- Last gear of a micro servo: it turns the horn and a position sensor, and stops at the ends of travel.
- Datum: bottom of its space, z up.
- Driver: 4.22 mm away toward +x; 8 teeth, module 0.3, 20°, shift +0.45, face -0.25 to 3.25 mm. Step 2.375:1, 18.5 N at the teeth.
- Bearing: 4.04 mm bore, z 3.35 to 4.75.
- Sensor shaft: 1 mm, top at z 2.8 (it can sink 0.05 mm), flat 0.3 mm from its axis on the last 2 mm, toward +x at neutral. It must be gripped.
- Below: a pinion, 3.2 mm over its tips, turns freely on the sensor shaft. Its top is at z -0.05, and it can rise to touch this gear.
- Horn: 20-tooth spline, 3.9 mm over teeth and 3.55 mm at roots, z 4.8 to 7.3; held by a 1.6 mm thread-forming screw.
- Stops: a 210° groove centred on -x, radius 2.45 to 3.33, z 3.35 to 4.0. Travel ±90°.
- Torque 50 N mm at stall. Greased; 300,000 a year.

Teeth, spline and stop all carry the torque, so I make them and the bearing neck one acetal moulding with no joint to slip. The step gives 19 teeth. A 3.2 mm face keeps root stress in the driving pinion near 48 MPa.

The 4 mm neck is wider than the spline, so the bearing can be lowered over it. A 4.8 mm shoulder below sets the end float.

A 30° lug in the 210° groove gives ±90°. It stands on the side opposite the driver, over teeth that never mesh. It is 0.72 mm thick and, at its lowest, overlaps the groove by 0.45 mm: 17.4 / 0.324 = 54 MPa at stall. That is close to the 65 MPa yield and needs a test.

The shaft's socket is free at its mouth. A ramp first turns the flat into line, and only the last 1.3 mm grips, 0.03 mm tight. The horn screw gets a 1.2 mm pilot, 3.9 mm deep, which leaves 0.6 mm of material above the shaft.

The part in CadQuery (millimetres):

```python
"""Output gear."""

import math
import cadquery as cq

LEAD_IN = 0.1
WIDE_LEAD_IN = 0.3
TURRET_TOP = 21.9
DIMPLE_DEPTH = 0.25
PIP_H = 0.12
MAIN_CENTRES = 4.22
MESHES = [  # module, teeth of pinion and wheel, profile shift of the pinion, dedendum in modules, tip diameters of pinion and wheel, centre distance
    (0.15, 10, 34, 0.35, 1.35, 1.9, 5.34, 3.32),
    (0.15, 11, 43, 0.35, 1.35, 2.06, 6.66, 4.07),
    (0.2, 10, 31, 0.4, 1.2, 2.54, 6.66, MAIN_CENTRES),
    (0.25, 10, 23, 0.45, 1.1, 3.2, 6.18, MAIN_CENTRES),
    (0.3, 8, 19, 0.45, 1.15, 3.22, 6.36, MAIN_CENTRES),
]
MODULES, PINION_TEETH, WHEEL_TEETH, PINION_SHIFTS, DEDENDA, _, WHEEL_TIP_D, CENTRES = zip(*MESHES)
PRESSURE_ANGLE = 20
CENTRE_PLAY = 0.02
GATES = 3
GATE_DIMPLE_D = 0.8
GATE_D = 0.35
OUTPUT_GATE_R = 1.9  # outside the pinion that runs under the output gear
WHEEL_Z = [13.95, 12.9, 13.95, 15.15, 17.1]
WHEEL_FACE = [0.8, 0.8, 0.9, 1.7, 3.2]
GEAR_H = [1.85, 1.9, 3.1, 5.2]  # gears 1 to 4, wheel and pinion together
STACK_TOP = WHEEL_Z[3] + GEAR_H[3]
PRESS = 0.03
PIN_SLIP = 0.01
SPLINE_TEETH, SPLINE_D, SPLINE_ROOT_D, SHAFT_TIP = 20, 3.9, 3.55, 24.4
NECK_D = 4
COLLAR_D = 4.8
HORN_PILOT_D, HORN_PILOT_DEPTH = 1.2, 3.9
BEARING_RING_D = 4.9  # the lug runs outside this ring, so the neck has its whole bearing all round
LUG_ANGLE, LUG_R, LUG_TOP, LUG_GAP = 30, 3.25, 20.95, 0.08
SHAFT_D = 1
SHAFT_TOP = 19.9
FLAT_DEPTH = 0.2
RAMP_L = 0.6
SHAFT_GRIP_L = 1.3


def level(z):
    return cq.Workplane("XY", origin=(0, 0, z))


def polar(radius, angle):
    return radius * math.cos(math.radians(angle)), radius * math.sin(math.radians(angle))


def lead_in(diameter, z, upward, depth=LEAD_IN):
    """Eases the mouth of a hole that runs up or down from z."""
    return cq.Solid.makeCone(
        diameter / 2 + depth / 2, diameter / 2, depth, cq.Vector(0, 0, z), cq.Vector(0, 0, 1 if upward else -1)
    )


def wheel_tip_r(mesh):
    return WHEEL_TIP_D[mesh] / 2


def involute(angle):
    return math.tan(angle) - angle


def wheel_shift(mesh):
    """The wheel's profile shift that suits the centre distance."""
    alpha, teeth = math.radians(PRESSURE_ANGLE), PINION_TEETH[mesh] + WHEEL_TEETH[mesh]
    working = math.acos(MODULES[mesh] * teeth / 2 * math.cos(alpha) / (CENTRES[mesh] - CENTRE_PLAY))
    return (involute(working) - involute(alpha)) * teeth / (2 * math.tan(alpha)) - PINION_SHIFTS[mesh]


def gear_outline(module, teeth, shift, dedendum, tip_r):
    """Involute teeth with rounded roots, one of them on +x."""
    alpha = math.radians(PRESSURE_ANGLE)
    base_r, root_r = module * teeth / 2 * math.cos(alpha), module * (teeth / 2 + shift - dedendum)
    foot_r = max(base_r, root_r + 0.25 * module)
    thickness = math.pi / 2 + 2 * shift * math.tan(alpha)

    def half_angle(radius):
        roll = math.acos(min(base_r / radius, 1))
        return math.degrees(thickness / teeth + involute(alpha) - involute(roll))

    mid_r = (foot_r + tip_r) / 2
    foot, mid, tip = half_angle(foot_r), half_angle(mid_r), half_angle(tip_r)
    pitch = 360 / teeth
    outline = level(0).moveTo(*polar(foot_r, -foot))
    for k in range(teeth):
        turn = k * pitch
        outline = (
            outline.threePointArc(polar(mid_r, turn - mid), polar(tip_r, turn - tip))
            .lineTo(*polar(tip_r, turn + tip))
            .threePointArc(polar(mid_r, turn + mid), polar(foot_r, turn + foot))
            .threePointArc(polar(root_r, turn + pitch / 2), polar(foot_r, turn + pitch - foot))
        )
    return outline.close()


def wheel_outline(mesh):
    return gear_outline(MODULES[mesh], WHEEL_TEETH[mesh], wheel_shift(mesh), DEDENDA[mesh], wheel_tip_r(mesh))


def spline_points():
    pitch, points = 360 / SPLINE_TEETH, []
    for k in range(SPLINE_TEETH):
        points += [polar(SPLINE_D / 2, (k + side * 0.1) * pitch) for side in (-1, 1)]
        points += [polar(SPLINE_ROOT_D / 2, (k + 0.5 + side * 0.1) * pitch) for side in (-1, 1)]
    return points


def sector(z, radius, angle):
    """A sector about -x."""
    return (
        level(z)
        .lineTo(*polar(radius, 180 - angle / 2))
        .threePointArc((-radius, 0), polar(radius, 180 + angle / 2))
        .close()
    )


def socket_flat(mouth, end):
    """What makes a round bore a D socket: a flat toward +x, led in by a ramp that turns the shaft into line."""
    face, back = SHAFT_D / 2 - FLAT_DEPTH, SHAFT_D / 2 + 0.05
    return (
        cq.Workplane("XZ")
        .polyline([(back, mouth), (back, end), (face, end), (face, mouth + math.copysign(RAMP_L, end - mouth))])
        .close()
        .extrude(back, both=True)
    )


base = WHEEL_Z[4]
tip = SHAFT_TIP - base
socket_depth = SHAFT_TOP - base

gear = (
    wheel_outline(4)
    .extrude(WHEEL_FACE[4])
    .union(level(0).circle(COLLAR_D / 2).extrude(STACK_TOP - base))
    .union(level(0).circle(NECK_D / 2).extrude(TURRET_TOP - base))
    .union(level(TURRET_TOP - base).polyline(spline_points()).close().extrude(SHAFT_TIP - TURRET_TOP))
)
horn_lead_in = cq.Solid.makeCone(
    SPLINE_ROOT_D / 2 + SHAFT_TIP, SPLINE_ROOT_D / 2 - 0.05, SHAFT_TIP, cq.Vector(0, 0, tip - SHAFT_TIP)
)
gear = (
    gear.intersect(cq.Workplane(obj=horn_lead_in))  # lead-in for the horn
    .cut(level(tip).circle(HORN_PILOT_D / 2).extrude(-HORN_PILOT_DEPTH))
    .cut(cq.Workplane(obj=lead_in(HORN_PILOT_D, tip, upward=False)))
)

# Stop lug, on the teeth that never come into mesh
lug_h = LUG_TOP - base - WHEEL_FACE[4]
lug = (
    sector(WHEEL_FACE[4], LUG_R, LUG_ANGLE)
    .extrude(lug_h)
    .cut(level(WHEEL_FACE[4]).circle(BEARING_RING_D / 2 + LUG_GAP).extrude(lug_h))
)
gear = gear.union(sector(0, LUG_R, LUG_ANGLE).extrude(WHEEL_FACE[4])).union(lug)

# The shaft slides freely until the ramp has clocked its flat, and only then is gripped
gear = (
    gear.cut(level(0).circle((SHAFT_D - PRESS) / 2).extrude(socket_depth))
    .cut(level(0).circle((SHAFT_D + PIN_SLIP) / 2).extrude(socket_depth - SHAFT_GRIP_L))
    .union(socket_flat(socket_depth - SHAFT_GRIP_L - RAMP_L, socket_depth))
    .cut(cq.Workplane(obj=lead_in(SHAFT_D + PIN_SLIP, 0, upward=True, depth=WIDE_LEAD_IN)))
)

# Recesses, with the pips that the pin gates leave well under the face
dimple = cq.Solid.makeCone(GATE_DIMPLE_D / 2, GATE_DIMPLE_D / 2 - 0.1, DIMPLE_DEPTH)
dimples = level(0).polarArray(OUTPUT_GATE_R, 0, 360, GATES).eachpoint(lambda loc: dimple.moved(loc))
pips = level(DIMPLE_DEPTH).polarArray(OUTPUT_GATE_R, 0, 360, GATES).circle(GATE_D / 2).extrude(-PIP_H)
gear = gear.cut(dimples).union(pips)

result = gear
```
